A magnetic lifting head hangs on four vertical rods, two on each of these cross members. Head and cans together weigh 480 kg.

Measure along the member from its middle. Side tubes of the frame stand at ±590 mm, and it is welded between them. The hanging rods are at ±450 mm, each held by an M8 screw from below through a welded-in sleeve of 19 mm outside diameter. Four M8 studs that support a pan pass at ±144 and ±360 mm, through sleeves of 15 mm.

The top is flush with the frame. Magnet ribs rise to 82 mm below that level, and the screws' heads with their discs need 14 mm of that. For strength, assume all the weight acts at the middle. Sag should stay below 1 mm. We need 40 a year.

Sag decides the section. Each member carries 240 kg, or 2.35 kN, between rods 900 mm apart. A 40 × 40 × 3 tube would sag 1.8 mm. A tube 60 mm high, 40 mm wide and 3 mm thick sags 0.7 mm. It also fits: 60 + 14 = 74 mm, below the limit of 82 mm.

The moment at the middle is 1,175 × 450 = 529 N m, which gives 61 MPa. At the inner stud holes the moment is smaller but so is the section, and the stress is about 58 MPa. S235 is ample.

The tube is sawn to 1,180 mm. Holes of 15 and 19 mm go through both walls for the sleeves, which keep the screws and nuts from crushing the tube.

The part in build123d (millimetres):

```python
"""Head cross tube."""

from build123d import *

SIDES = (-1, 1)
TUBE_CORNER = 1.5  # outside corner radius, in walls
CRUSH_TUBE = (15, 9)
HANGER_CRUSH_TUBE = (19, 13)
LIGHT_TUBE = (40, 40, 3)
HEAD_W = 1260
HEAD_TUBE = (40, 60, 3)
HANGER_Y = 450
STUDS_Y = (-360, -144, 144, 360)
Z = Vector(0, 0, 1)
CUT = Mode.SUBTRACT


def rod(start, way, d, length):
    return Solid.make_cylinder(d / 2, length, Plane(start, z_dir=way))


def bar(length, section, cuts=(), lead=0):
    """A sawn length along x, about its middle: a round bar with lead-in chamfers, a flat bar or a tube."""
    with BuildPart() as piece:
        with BuildSketch(Plane.YZ):
            if not isinstance(section, tuple):
                Circle(section / 2)
            elif len(section) == 2:
                Rectangle(*section)
            else:
                w, h, wall = section
                RectangleRounded(w, h, TUBE_CORNER * wall)
                RectangleRounded(w - 2 * wall, h - 2 * wall, (TUBE_CORNER - 1) * wall, mode=CUT)
        extrude(amount=length / 2, both=True)
        if lead:
            chamfer(piece.edges().filter_by(GeomType.CIRCLE), lead)
        if cuts:
            add(list(cuts), mode=CUT)
    return piece.part


HEAD_INSIDE = HEAD_W - 2 * LIGHT_TUBE[0]

h = HEAD_TUBE[1]
holes = [(y, CRUSH_TUBE[0]) for y in STUDS_Y] + [(s * HANGER_Y, HANGER_CRUSH_TUBE[0]) for s in SIDES]

result = bar(HEAD_INSIDE, HEAD_TUBE, [rod((y, 0, h / 2), -Z, d, h) for y, d in holes])
```
